Guests use this knob to lift the lid of a soup warmer with bare fingers, while steam at up to 95 °C heats the lid from below. The lid is 0.61 mm steel sheet, flat for 90 mm round the knob's axis, and lid and knob together weigh about 0.26 kg. An M4 screw comes up through the lid on the axis and reaches 4.6 mm beyond its top face. It engages a bought, knurled brass insert with a blind thread, 7 mm across and 10 mm long, with a groove round it, which sits flush with the knob's base. The knob is wiped and washed with the lid every day. Production is 4,000 a year.

The grip has to stay cool on a hot lid, so the knob is black phenolic, which conducts heat poorly and does not soften at 95 °C. It is compression-moulded round the insert, whose groove keeps it from pulling out and whose knurl keeps it from turning when the screw is tightened.

The head is 48 mm across and the neck 35 mm at its base. That gives the fingers an overhang of about 6 mm, some 20 mm above the lid. The whole knob is 28 mm high, with a domed top that sheds water.

A ring-shaped core, 22 mm deep, is taken out from below. Only a central post and an outer ring about 4 mm wide touch the lid, so less heat gets in, and the neck cures as walls instead of a solid lump. The post leaves 3.5 mm of phenolic round the insert.

The mould parts at the head's widest line, 22.5 mm up. The neck widens by 0.4 mm a side towards the head, so it draws out of the lower half.

The part in CadQuery (millimetres):

```python
"""Lid knob."""

import math

import cadquery as cq

KNOB_D, KNOB_NECK_D, KNOB_CAP_D, KNOB_H, KNOB_RIM_Z = 48, 35, 42, 28, 22.5
INSERT_D, INSERT_L = 7, 10


def ring(bore, outside, height):
    return cq.Workplane("XY").circle(outside / 2).circle(bore / 2).extrude(height)


def make_knob_insert():
    """The insert's outside, drawn without its knurl."""
    insert = cq.Workplane("XY").circle(INSERT_D / 2).extrude(INSERT_L)
    return insert.cut(ring(INSERT_D - 1.4, INSERT_D, 2).translate((0, 0, 4)))


neck, head, cap = KNOB_NECK_D / 2, KNOB_D / 2, KNOB_CAP_D / 2

# the domed top is level at the axis and drops 2 mm to the edge of the cap
dome_x = cap - 0.1
dome_r = (dome_x**2 + 2**2) / (2 * 2)
dome_mid = (dome_x / 2, KNOB_H - dome_r + math.sqrt(dome_r**2 - (dome_x / 2) ** 2))

knob = (
    cq.Workplane("XZ")
    .moveTo(0, 0)
    .lineTo(neck, 0)
    .lineTo(neck + 0.4, 18)
    .lineTo(cap + 0.6, KNOB_RIM_Z - 3)
    .threePointArc((head, KNOB_RIM_Z), (cap + 0.6, KNOB_RIM_Z + 3))
    .lineTo(cap, KNOB_RIM_Z + 3)
    .lineTo(dome_x, KNOB_H - 2)
    .threePointArc(dome_mid, (0, KNOB_H))
    .close()
    .revolve(360, (0, 0, 0), (0, 1, 0))
    .edges(cq.selectors.NearestToPointSelector((0, 0, 18)))
    .fillet(4)
)

# cored out
core = (
    cq.Workplane("XZ")
    .polyline([(7, 0), (7.6, 22), (neck - 4.6, 22), (neck - 4, 0)])
    .close()
    .revolve(360, (0, 0, 0), (0, 1, 0))
    .edges(">Z")
    .fillet(2)
)

result = knob.cut(core).cut(make_knob_insert())
```
